One screw has two jobs in our sheet-metal snips: it joins a handle to a blade's tail so that they can turn, and it is the post on which the latch hooks.

Datum is the handle's outer face. Below it, the handle's two cheeks measure 14.4 mm over their outsides, with 6.2 mm holes. The blade's tail between them has a 6.1 mm hole. Behind the handle goes a thin M5 locknut, 8 mm across flats. All must still turn when that nut is tight.

Above the datum, the latch's hook lies from 3.1 to 4.7 mm. Its slot is made for a 7 mm round post, and it must not lift off. The head may be up to 12 mm across and must take a common screwdriver.

A full squeeze puts up to 2,010 N across the joint, shared by the two cheeks; the latch pulls with 32 N. Used outdoors. Make 60,000 a year.

The nut must not clamp the cheeks, so this is a shoulder screw. Its 6 mm shoulder is 14.5 mm long, which leaves 0.1 mm of end play when the nut is tight against it. The squeeze shears it at two planes: 2,010 / (2 × 28.3 mm²) = 36 MPa.

Above the handle a 7 mm collar, 5 mm high, makes the post. It lifts the 10 mm head 0.3 mm clear of the hook, and the head overhangs the collar by 1.5 mm, so the hook can't rise off. The collar's seat on the handle is narrow, but little force acts along the screw.

I cold-head it from 23MnB4, roll the M5 thread, harden and zinc plate it. A neck 3.9 mm in diameter and 1 mm long lets the nut reach the shoulder. The domed head is 3 mm high and takes a No. 2 cross driver, in a recess with upright arms and a tapered middle.

CAD program (CadQuery, mm):

```python
"""Catch screw."""

import math

import cadquery as cq

CHANNEL_W = 14.4
SCREW_D = 5
SCREW_THREAD = 7.2
SHOULDER_D, END_PLAY = 6, 0.1  # every cheek and eye runs on the shoulder, and the nut is tightened against its end
NECK_D, NECK_L, POINT = 3.9, 1, 0.5
HEAD_D, HEAD_RIM, HEAD_H = 10, 0.8, 3
CROSS, CROSS_W, CROSS_DEEP = 4.6, 0.9, 2.8  # takes a No. 2 cross driver to its gauge depth; the arms' walls are upright
CROSS_CONE = [(1.6, 0), (1, CROSS_DEEP), (0, 3.3)]  # its tapered middle (radius, depth)
CATCH_D, CATCH_H = 7, 5
CATCH_SHOULDER_L = CHANNEL_W + END_PLAY


def cross():
    """Corners of the driver's recess."""
    arm = [(CROSS / 2, -CROSS_W / 2), (CROSS / 2, CROSS_W / 2), (CROSS_W, CROSS_W / 2), (CROSS_W / 2, CROSS_W)]
    return [(x * c - y * s, x * s + y * c) for c, s in ((1, 0), (0, 1), (-1, 0), (0, -1)) for x, y in arm]


collar = CATCH_H
shoulder = CATCH_SHOULDER_L

r, top, tip = SCREW_D / 2, collar + HEAD_H, -shoulder - SCREW_THREAD

# the head's dome, level at the axis
rise = HEAD_H - HEAD_RIM
dome_r = ((HEAD_D / 2) ** 2 + rise**2) / (2 * rise)
half = math.asin(HEAD_D / 2 / dome_r) / 2
dome_mid = (dome_r * math.sin(half), top - dome_r * (1 - math.cos(half)))

screw = (
    cq.Workplane("XZ")
    .polyline([
        (0, tip), (r - POINT, tip), (r, tip + POINT), (r, -shoulder - NECK_L), (NECK_D / 2, -shoulder - NECK_L), (NECK_D / 2, -shoulder),
        (SHOULDER_D / 2, -shoulder), (SHOULDER_D / 2, 0), (CATCH_D / 2, 0), (CATCH_D / 2, collar),
        (HEAD_D / 2, collar), (HEAD_D / 2, collar + HEAD_RIM),
    ])
    .threePointArc(dome_mid, (0, top))
    .close()
    .revolve(360, (0, 0), (0, 1))
)
cone = (
    cq.Workplane("XZ")
    .polyline([(0, top)] + [(x, top - deep) for x, deep in CROSS_CONE])
    .close()
    .revolve(360, (0, 0), (0, 1))
)
recess = cq.Workplane("XY", origin=(0, 0, top)).polyline(cross()).close().extrude(-CROSS_DEEP)

result = screw.cut(cone).cut(recess)
```
